A potentiometer sits in a pocket inside our servo with its back level with the surrounding metal. Something must keep it seated while its wires are handled. A peg already stops it turning, so the load is light.

The origin is midway between two M2 threads, 4.2 mm deep, at y = ±3.5. The potentiometer is 13 mm across, centred at x = 8. On its back, at x = 12, are three solder tags on a 2.2 mm pitch, 1.2 mm high; their wires leave towards −x across the middle.

A wall stands at x = −2.3, and the side walls at y = ±7.3. The slack of the potentiometer's own wires lies in a loop 2.4 mm above the surface, so screw heads must stay below that. It is damp-proof inside, but assume some condensation. 10,000 a year.

The load is light and everything lies in one plane, so a flat blank with no bends is enough. I stamp it from 0.5 mm 304 strip, outline and holes in one stroke; it needs no coating against condensation.

The shape is a fork, 13 x 11.6 mm. Its two prongs reach to x = 10.8, past the potentiometer's centre, and press on its back at both sides. The gap between them is 7 mm wide and starts at x = 4.5. It leaves the tags and the first stretch of their wires free.

Two 2.2 mm holes take M2 pan-head screws. Plate and heads together stand 2.1 mm high, under the wires. The closed end stops at x = −2.2, just short of the wall, and its corners are rounded.

The model, in build123d:

```python
"""Retainer."""

from build123d import *

M2_CLEAR = 2.2
OUTPUT_X = 10
RETAINER_T, RETAINER_L, RETAINER_W, RETAINER_GAP, RETAINER_END = 0.5, 13, 11.6, 7, 2.2
RETAINER_X = 2
RETAINER_HOLES = 7


def retainer_corners():
    """(x, y, radius) round the fork that holds the potentiometer; the screws stand on x = 0."""
    x0, x1, y, gap = -RETAINER_END, RETAINER_L - RETAINER_END, RETAINER_W / 2, RETAINER_GAP / 2
    throat = OUTPUT_X - RETAINER_X - gap
    half = [(x0, y, 2), (x1, y, 1), (x1, gap, 1), (throat, gap, 3)]
    return [(u, -v, r) for u, v, r in half] + half[::-1]


with BuildPart() as retainer:
    with BuildSketch() as blank:
        Polygon(*[corner[:2] for corner in retainer_corners()], align=None)
        for x, y, radius in retainer_corners():
            fillet(blank.vertices().sort_by_distance((x, y, 0))[0], radius)
        with GridLocations(0, RETAINER_HOLES, 1, 2):
            Circle(M2_CLEAR / 2, mode=Mode.SUBTRACT)
    extrude(amount=RETAINER_T)

result = retainer.part
```
